This cross-piece sits in the small of the back of an unpowered leg exoskeleton and hands the carried load to both legs. Datum: its front face, midway between two fore-aft pivots at x ±59.

- Pivots: 12 mm pins in flanged bushes (seat 14, sleeve 6 long). A 6 mm rear plate holds the second bushes; its outer face is 28 behind the datum.
- Each pivot carries an arm that needs 15.2 of depth: end radius 16, neck 17 wide, pointing outward and 27.5° down. It must stop 10° inward and 30° outward. A lug on it, 9 wide, reaches 26 from the pivot, 125° above the neck.
- Plate: M5 at (±34, −10), (±36, 18), (±83, 19); 5 mm dowels at (±70, 21).
- Shelf behind, 342 wide, top at 45: M5 at ±62 and ±160, height 32; dowels at (±48.5, 35.5).
- Each leg pushes up 345 N, 152 ahead of its arm.

Wet, ashy use. 100 a year.

The leg's push, 152 mm ahead of the arm, is what the pivots must hold: 345 × 152 = 52 N m over sleeves 21 mm apart, or 2.5 kN each and 35 MPa in the bush. So the arm lies between two bushes, one here and one in the plate.

I mill the block from 22 mm 6061 plate and anodise it. The arm's pocket is 15.2 deep from the rear and leaves a 6.8 mm front wall, enough for the 6 mm sleeve. The pocket's own walls are the stops: the neck lands above, the lug beside it, and the lip under the neck stays 0.5 clear.

The top is as wide as the shelf, 342; below it the outline narrows to 138 at the foot. Front pockets 5.5 deep leave ribs that radiate from the pivots, and rear pockets up to 20.5 deep take out more weight. Their corners, 2.2 in front and 4.2 behind, suit 4 and 8 mm cutters. Dowels keep the plate's bushes in line with the block's, and two more locate the shelf.

The part in FreeCAD (millimetres):

```python
"""Lumbar block."""

import math
import FreeCAD as App
import Part
from FreeCAD import Vector

ROOT_X = 59
ROOT_RANGE = (-10, 30)
PITCH = {3: 0.5, 4: 0.7, 5: 0.8, 6: 1.0, 8: 1.25}
FLANGE_T, SIDE_PLAY, CHAMFER = 1, 0.1, 0.5
DOWEL_D = 5
DOWEL_L = 12
PIVOT_SEAT = 14
EYE_T = 12
ROOT_COLLAR_T = 1
CAM_T = EYE_T + ROOT_COLLAR_T
EYE_SLOT = CAM_T + 2 * (FLANGE_T + SIDE_PLAY)
BLOCK_T = 22
BLOCK_HALF = 171
BLOCK_TOP = 45
BLOCK_SIDE = [(BLOCK_HALF, BLOCK_TOP), (BLOCK_HALF, 23), (103, 19), (69, -19)]
RIB_DEPTH, RIB_R = 5.5, 2.2
RIB_POCKETS = [
    [(25, -16), (56, -16), (47, -2), (29, -2)],
    [(30, 1), (48, 1), (49, 8), (36, 24)],
    [(39, 26), (53, 9), (60, 11), (61, 41), (43, 41)],
    [(64, 41), (64, 24), (91, 11), (99, 20), (86, 41)],
    [(64, 21), (64, 10), (76, -6), (88, 8)],
    [(61, -16), (68, -16), (74, -9), (69, -3)],
    [(90, 41), (102, 22), (114, 23), (114, 41)],
    [(117, 23), (138, 24), (138, 41), (117, 41)],
    [(141, 24), (167, 26), (167, 41), (141, 41)],
]
CORE_POCKETS = [  # from the rear: depth and outline; the first crosses the middle
    (20.5, [(23, -16), (28, 0), (30, 14), (30, 24), (37, 26), (41, 42)]),
    (15, [(20, -5), (40.5, -5), (40.5, 13), (20, 13)]),
    (15, [(67.5, 27), (67.5, 42.5), (154.5, 42.5), (154.5, 24.5), (102, 21.5), (89, 13), (89, 25)]),
]
CORE_R = 4.2
PLATE_SCREWS, PLATE_DOWEL = [(34, -10), (36, 18), (83, 19)], (70, 21)
BLOCK_THREAD = (5, 10, 13)  # size, depth tapped, depth drilled
STOP_LUG_W, STOP_LUG_R, STOP_LUG_ANGLE, EYE_PLAY = 9, 26, 125, 0.5  # the inward stop: a lug on the root eye, so many degrees above its neck
SHELF_SCREWS = (62, 160)
SHELF_SCREW_Z = -13
SHELF_DOWEL = (48.5, -9.5)
LINK_DIP = 27.5
EYE_R = 16
NECK_W = 17
NECK_R = 5.2


def polar(radius, degrees):
    angle = math.radians(degrees)
    return Vector(radius * math.cos(angle), radius * math.sin(angle), 0)


def paired(points):
    return [(side * x, z) for x, z in points for side in (1, -1)]


def whole(half):
    return [*half, *((-x, z) for x, z in reversed(half))]


def both_sides(shape, x=0, z=0):
    """The shape moved out by x and in by z, and its mirror image on the other side."""
    mirrored = shape.mirror(Vector(0, 0, 0), Vector(1, 0, 0))
    return [shape.translated(Vector(x, 0, z)), mirrored.translated(Vector(-x, 0, z))]


def prism(points, height):
    corners = [Vector(*point) for point in points]
    return Part.Face(Part.makePolygon(corners + corners[:1])).extrude(Vector(0, 0, height))


def upright(shape, chosen=lambda p: True):
    """The edges along z whose centres are chosen."""
    return [e for e in shape.Edges if e.BoundBox.ZLength > 1 and chosen(e.CenterOfMass)]


def drilled(diameter, depth, point=140):
    """The room of a blind hole that runs along z from the origin and ends in the drill's point."""
    radius = diameter / 2
    tip = Part.makeCone(radius, 0, radius / math.tan(math.radians(point / 2)), Vector(0, 0, depth))
    return Part.makeCylinder(radius, depth).fuse(tip)


def tapped(size, thread, depth):
    return drilled(size - PITCH[size], depth).fuse(Part.makeCylinder(size / 2, thread))


def reamed(diameter, depth):
    return drilled(diameter - 0.2, depth + 1).fuse(Part.makeCylinder(diameter / 2, depth))


# The block is drawn on its rear face: x across, y up, z into the block
REAR = App.Placement(Vector(0, BLOCK_T, 0), App.Rotation(Vector(1, 0, 0), 90))
BLOCK_SCREWS = paired([*PLATE_SCREWS, *((x, BLOCK_TOP + SHELF_SCREW_Z) for x in SHELF_SCREWS)])
BLOCK_DOWELS = [PLATE_DOWEL, (SHELF_DOWEL[0], BLOCK_TOP + SHELF_DOWEL[1])]


def core_pocket(k):
    depth, corners = CORE_POCKETS[k]
    pocket = prism(corners if k else whole(corners), depth)
    pocket = pocket.makeFillet(CORE_R, upright(pocket))
    return both_sides(pocket) if k else [pocket]


def root_pocket():
    """The room that a root eye swings in. The neck stops on the wall above it, and the lug on the wall outside it; the lip under the neck stays clear."""
    low, high = (angle - LINK_DIP for angle in ROOT_RANGE)

    def swept(width, bearing, low_play, high_play):
        under, over = polar(width / 2 + low_play, bearing + low - 90), polar(width / 2 + high_play, bearing + high + 90)
        return prism([(0, 0), under, under + polar(80, bearing + low), over + polar(80, bearing + high), over], EYE_SLOT)

    lug = swept(STOP_LUG_W, STOP_LUG_ANGLE, 0, EYE_PLAY)
    lug = lug.common(Part.makeCylinder(STOP_LUG_R + EYE_PLAY, EYE_SLOT))
    lug = lug.makeFillet(CORE_R, upright(lug, lambda p: p.y > EYE_R))
    eye = Part.makeCylinder(EYE_R + EYE_PLAY, EYE_SLOT)
    neck = swept(NECK_W, 0, EYE_PLAY, 0)
    pocket = lug.fuse(eye).fuse(neck).removeSplitter()
    pocket = pocket.makeFillet(NECK_R, upright(pocket, lambda p: math.hypot(p.x, p.y) < EYE_R + 2 * EYE_PLAY))
    return both_sides(pocket, x=ROOT_X)


block = prism(whole(BLOCK_SIDE), BLOCK_T)
block = block.makeFillet(9, upright(block, lambda p: abs(p.x) < BLOCK_HALF - 1))
block = block.makeFillet(CHAMFER, upright(block, lambda p: abs(p.x) > BLOCK_HALF - 1))

for corners in RIB_POCKETS:  # radial ribs stand between these
    pocket = prism(corners, RIB_DEPTH)
    pocket = pocket.makeFillet(RIB_R, upright(pocket))
    for side in both_sides(pocket, z=BLOCK_T - RIB_DEPTH):
        block = block.cut(side)

for side in root_pocket():
    block = block.cut(side)

for k in range(len(CORE_POCKETS)):
    for side in core_pocket(k):
        block = block.cut(side)

for x, z in paired([(ROOT_X, 0)]):
    seat = Vector(x, z, EYE_SLOT)
    block = block.cut(Part.makeCylinder(PIVOT_SEAT / 2, BLOCK_T - EYE_SLOT, seat))
    block = block.cut(Part.makeCone(PIVOT_SEAT / 2 + CHAMFER, PIVOT_SEAT / 2, CHAMFER, seat))

for x, z in BLOCK_SCREWS:
    block = block.cut(tapped(*BLOCK_THREAD).translated(Vector(x, z, 0)))
for x, z in paired(BLOCK_DOWELS):
    block = block.cut(reamed(DOWEL_D, DOWEL_L / 2).translated(Vector(x, z, 0)))

result = block.removeSplitter().transformed(REAR.toMatrix())
Part.show(result)
```
